- Holds the lower part of a sheet-steel cover on a moving carriage plate.
- Datum: x = 0 at the cover's inner face, positive inward; y = 0 at mid-length; z = 0 on the plate.
- Cover: 1.9 mm sheet, with M5 screws at z = 21.4 and y = 0, ±180, ±360, driven from outside.
- Carriage plate: M5 threads at x = 6, y = ±90 and ±270.
- On some, a fabric cover's end frame needs a flat strip that faces inward, from z = 18 to 30.
- A motor stands behind the middle, 14 mm in from the cover.
- Load: the cover's weight and a 200 N push by hand. The cover comes off for service.
- Dry indoor air; 240 needed a year.

The cover comes off repeatedly from outside, so its screws need real threads. A folded sheet angle would give an M5 screw only two turns or so and would need nuts behind it, where the motor leaves no room for a hand.

A solid flat bar solves both. It is S355, 12 x 30 mm, sawn to 760 mm, and leaves 2 mm to the motor. Five M5 threads go right through its 12 mm, and its ends lie 20 mm past the outer screws.

Four 5.5 mm holes run down through the full 30 mm for the screws into the carriage plate. They lie midway between the cover's screws, 90 mm from each, so the two rows never meet. The 30 mm height also gives the fabric cover's frame its flat strip. The bar is powder coated.

The model, in CadQuery:

```python
"""Hood bar. Here x = 0 is the middle of its thickness, 6 mm in from the cover's inner face."""

import cadquery as cq

PLATE_25 = 25.4
CLEAR = {3: 3.4, 4: 4.5, 5: 5.5, 6: 6.6, 8: 9, 10: 11, 12: 13.5, 16: 17.5}
SEAT = 1.5
HOOD_SCREW_YS, HOOD_SCREW_Z = (-360, -180, 0, 180, 360), 508
SLIDE_HEIGHT = 35  # of the axis over the bed
NUT_SPACER = {"Cross": 3, "Axial": 9, "Lift": 3}  # between nut housing and carriage, ground to the measured gap
BASE_TOP = 588
BASE_Z = BASE_TOP - PLATE_25
SADDLE_TOP = BASE_Z + 2 * SEAT - NUT_SPACER["Axial"] - 2 * SLIDE_HEIGHT
HOOD_BAR = (12, 30, 760)
HOOD_BAR_YS = (-270, -90, 90, 270)

result = (
    cq.Workplane("XY")
    .box(HOOD_BAR[0], HOOD_BAR[2], HOOD_BAR[1], centered=(True, True, False))
    .faces(">X").workplane(origin=(0, 0, 0))
    .pushPoints([(y, HOOD_SCREW_Z - SADDLE_TOP) for y in HOOD_SCREW_YS])
    .hole(5)
    .faces(">Z").workplane(origin=(0, 0, 0))
    .pushPoints([(0, y) for y in HOOD_BAR_YS])
    .hole(CLEAR[5])
)
```
